On the port bow of an underwater vehicle a block of buoyancy foam needs a smooth cover that also holds it down. One per vehicle, ten a year.

Datum: top of the deck panel, at the vehicle's mid-length and centreline; x forward, y to port, z up. The foam lies from x 107.7 to 212.8 and y 72.7 to 147.3. It is 74.8 mm high, falling to 58 mm at x 208, and pulls up with 4 N when submerged.

The next cover ends at x 104.5. The deck's inner edge is at y 60, and outboard it ends at x 215. Water passes through its window, x 66 to 134 and y 85 to 143, and under the foam, which is relieved by 3 mm from x 120 to 195. A side panel stands at y 159.5, its top edge at z 81, falling from x 119 to z 60 at x 210. Four screw heads stand 1.65 mm inboard of it, at x 110.5 and 129.5, z 14 and 33. Screws of 2.9 mm come up through the deck at (111, 68) and (205, 68), and inward through the side panel at x 110, z 66 and x 160, z 57.

It must flood and drain quickly, and sheds water at 1 m/s.

The load is small, 4 N over four screws, so the cover can be a thin shell. I sinter it in PA12 with 1.6 mm walls; ten a year would not repay a forming tool, and the studs and feet print with it.

It runs from x 105.5, a 1 mm seam from its neighbour, to the deck's end at 215, and is 77 mm high. This leaves 0.6 mm above the foam. The nose follows the foam's slope, and the crown's edges are rounded to 10 mm.

Two feet, 8 mm wide and 12 mm high, fill the space between the inboard wall and the foam and take the deck screws. Two 7 mm studs reach from the side panel almost to the foam, so they also steady it sideways. Four 4 mm vents in the crown, on both sides of the foam, let the air out; the water comes and goes through the deck's window.

The part in build123d (millimetres):

```python
"""Fairing."""

from build123d import *

HULL_L = 457
HULL_W = 338
SIDE_T = 9.5
SIDE_Y = HULL_W / 2 - SIDE_T
END_X = HULL_L / 2
DECK_FRONT = 215
PILOT = {2.2: 1.7, 2.9: 2.3, 4.2: 3.3}  # for tapping screws in plastic
SEAM_X, SEAM, FAIRING_Y, FAIRING_H, FAIRING_R, FAIRING_WALL = 105, 1, (61, 157.5), 77, 10, 1.6
FAIRING_NOSE = [(DECK_FRONT, 0), (210, 60, 28), (140, FAIRING_H, 150)]
FAIRING_FEET = [(111, 68), (205, 68)]
FAIRING_STUDS = [(110, 66), (160, 57)]
FAIRING_FOOT = (8, 12)
FOAM_Y = 72.7
FOAM_W = 74.6
FOAM_PLAY = 0.6
STUD_REACH = SIDE_Y - FOAM_Y - FOAM_W - FOAM_PLAY
MAST_NOTCH = (169, 129)
VENT_D = 4
VENTS_Y = (70, 150)
FAIRING_VENTS_X = (112, 136)
UP = (Align.CENTER, Align.CENTER, Align.MIN)
Y = Vector(0, 1, 0)
Z = Vector(0, 0, 1)


def outline(corners, plane=Plane.XY):
    """A sketch through corners (u, v), or (u, v, radius) where they are rounded."""
    points = [c[:2] for c in corners]
    if sum(a[0] * b[1] - a[1] * b[0] for a, b in zip(points, points[1:] + points[:1])) < 0:
        points.reverse()
    with BuildSketch(plane) as sketch:
        Polygon(*points, align=None)
        for u, v, radius in (c for c in corners if len(c) == 3):
            fillet(sketch.vertices().sort_by_distance((u, v, 0))[0], radius)
    return sketch.sketch


def block(xs, ys, zs, mode=Mode.ADD):
    with Locations((sum(xs) / 2, sum(ys) / 2, sum(zs) / 2)):
        Box(abs(xs[1] - xs[0]), abs(ys[1] - ys[0]), abs(zs[1] - zs[0]), mode=mode)


def bosses(places, along, d, length, mode=Mode.ADD):
    with Locations(*[Plane(p, z_dir=along) for p in places]):
        Cylinder(d / 2, length, align=UP, mode=mode)


def holes(places, along, d, depth):
    bosses(places, along, d, depth, Mode.SUBTRACT)


def on(z, places):
    return [(u, v, z) for u, v in places]


def fairing_shell(side_view, crown):
    """A shell that is open below; crown picks the edges of each flank that are rounded."""
    with BuildPart() as part:
        extrude(outline(side_view, Plane.XZ.offset(-FAIRING_Y[1])), FAIRING_Y[1] - FAIRING_Y[0])
        fillet([e for face in part.faces().filter_by(Plane.XZ) for e in face.edges() if crown(e.center())], FAIRING_R)
        offset(amount=-FAIRING_WALL, openings=part.faces().sort_by(Axis.Z)[0], kind=Kind.INTERSECTION)
    return part.part


def studs(places):
    """Bosses for the screws that come through the side panel; their inner ends steady the foam."""
    bosses([(x, SIDE_Y, z) for x, z in places], -Y, 7, STUD_REACH)
    holes([(x, SIDE_Y, z) for x, z in places], -Y, PILOT[2.9], 10.5)


def feet(places):
    """Blocks on the inboard wall for the screws that come up through the deck."""
    width, height = FAIRING_FOOT
    for x, _ in places:
        block((x - width / 2, x + width / 2), (FAIRING_Y[0] + FAIRING_WALL / 2, FOAM_Y - FOAM_PLAY), (0, height))
    holes(on(0, places), Z, PILOT[2.9], 9)


def vents(xs):
    holes([(x, y, FAIRING_H) for x in xs for y in VENTS_Y], -Z, VENT_D, 6)


notched = False

start = SEAM_X + SEAM / 2
with BuildPart() as part:
    add(fairing_shell([(start, 0), *FAIRING_NOSE, (start, FAIRING_H)], lambda c: c.Z > 1 and c.X > start + 1))
    feet(FAIRING_FEET)
    studs(FAIRING_STUDS)
    vents(FAIRING_VENTS_X)
    if notched:
        lining = [(MAST_NOTCH[0] - FAIRING_WALL, 0), (DECK_FRONT - 1, 0), (209, 59.2, 27), (MAST_NOTCH[0] - FAIRING_WALL, 69.4)]
        extrude(outline(lining, Plane.XZ.offset(FAIRING_WALL - MAST_NOTCH[1])), FAIRING_Y[1] - FAIRING_R - MAST_NOTCH[1] + FAIRING_WALL, dir=Y)
        block((MAST_NOTCH[0], END_X), (MAST_NOTCH[1], SIDE_Y), (0, FAIRING_H), Mode.SUBTRACT)

result = part.part
```
